A totally enclosed 0.75 kW conveyor motor needs a fan on its rear shaft end that cools it equally well in both directions of rotation, at up to 1,500 rpm. The shaft there is 16 mm with a flat 6.5 mm from its axis, and has a shoulder and, 18 mm behind it, a circlip; measured from that shoulder, the motor's bearing hub ends 3 mm in front and the grille of the cowl is 35 mm behind; the cowl is 134 mm across flats inside, air comes in through the middle of the grille and must leave forward along the cowl's walls. Dust and splashed water get in with the air, and we make 5,000 motors a year.

Because the motor runs either way, the seven blades are straight and radial. Curved ones would favour one direction. They reach 58 mm from the axis, which leaves 9 mm to the cowl's flats for the air to turn forward, and are 22 mm deep, 13 mm short of the grille. Toward the hub they are cut down on a slope to form an eye where the air enters. The disc in front of them ends at 50 mm, so the way forward is open at the tips.

The fan is moulded in PP-GF30, which does not rust. The blades taper from 2 mm at the disc to 1.4 mm for release from the mould.

The bore needs draft too, and a drafted bore alone would sit loose on the shaft. Five straight ribs in it stand 0.05 mm into the shaft's surface and are crushed as the fan is pushed on. The flat drives it.

CAD program (CadQuery, mm):

```python
"""Fan."""

import math
import cadquery as cq

DRAFT = 1


def polar(radius, angle, centre=(0, 0)):
    return centre[0] + radius * math.cos(math.radians(angle)), centre[1] + radius * math.sin(math.radians(angle))


FAN_BORE = 16
FAN_FLAT = 6.5
FAN_HUB_L = 18
FAN_R = 58
FAN_DISC_R = 50
FAN_H = 22
FAN_WALL = 2
BLADES = 7
FAN_HUB_WALL, FAN_PLAY, FAN_FIT, CRUSH_R, CRUSH_ANGLES = 3, 0.3, 0.1, 0.8, range(60, 360, 60)  # straight crush ribs in the drafted bore grip the shaft


def revolved(points):
    """A solid about Z from (radius, z) points."""
    return cq.Workplane("XZ").polyline(points).close().revolve(360, (0, 0, 0), (0, 1, 0))


def bore_section(plane, spread):
    """The D-shaped bore outline, grown by spread all round."""
    radius, flat = (FAN_BORE + FAN_PLAY) / 2 + spread, FAN_FLAT + spread
    half = math.sqrt(radius**2 - flat**2)
    return plane.moveTo(flat, -half).lineTo(flat, half).threePointArc((-radius, 0), (flat, -half)).close()


hub = FAN_BORE / 2 + FAN_HUB_WALL

# the eye, where the air enters
eye = (
    cq.Workplane("XZ")
    .polyline([(0, 2), (FAN_R / 2 + 5, FAN_H), (0, FAN_H)])
    .close()
    .extrude(FAN_WALL, both=True)
)
blade = (
    cq.Workplane("XY")
    .moveTo(FAN_R / 2, 0)
    .rect(FAN_R, FAN_WALL)
    .extrude(FAN_H, taper=DRAFT * 0.75)
    .cut(eye)
)

fan = revolved([(0, 0), (FAN_DISC_R, 0), (FAN_DISC_R - 0.1, FAN_WALL), (hub, FAN_WALL), (hub - 0.3, FAN_HUB_L), (0, FAN_HUB_L)])
fan = fan.edges(cq.selectors.RadiusNthSelector(1)).fillet(1.5)  # foot of the hub
for i in range(BLADES):
    fan = fan.union(blade.rotate((0, 0, 0), (0, 0, 1), i * 360 / BLADES))

# blade roots, along the disc and up the hub
fan = fan.edges().filter(
    lambda e: FAN_WALL - 0.1 < e.Center().z < FAN_HUB_L / 2 and e.geomType() != "CIRCLE"
).fillet(FAN_WALL / 2)

# the bore widens towards the disc
bore = bore_section(cq.Workplane("XY"), FAN_HUB_L * math.tan(math.radians(0.6 * DRAFT)))
bore = bore_section(bore.workplane(offset=FAN_HUB_L), 0).loft(ruled=True)
ribs = (
    cq.Workplane("XY")
    .pushPoints([polar((FAN_BORE - FAN_FIT) / 2 + CRUSH_R, a) for a in CRUSH_ANGLES])
    .circle(CRUSH_R)
    .extrude(FAN_HUB_L)
)

result = fan.cut(bore).union(ribs)
```
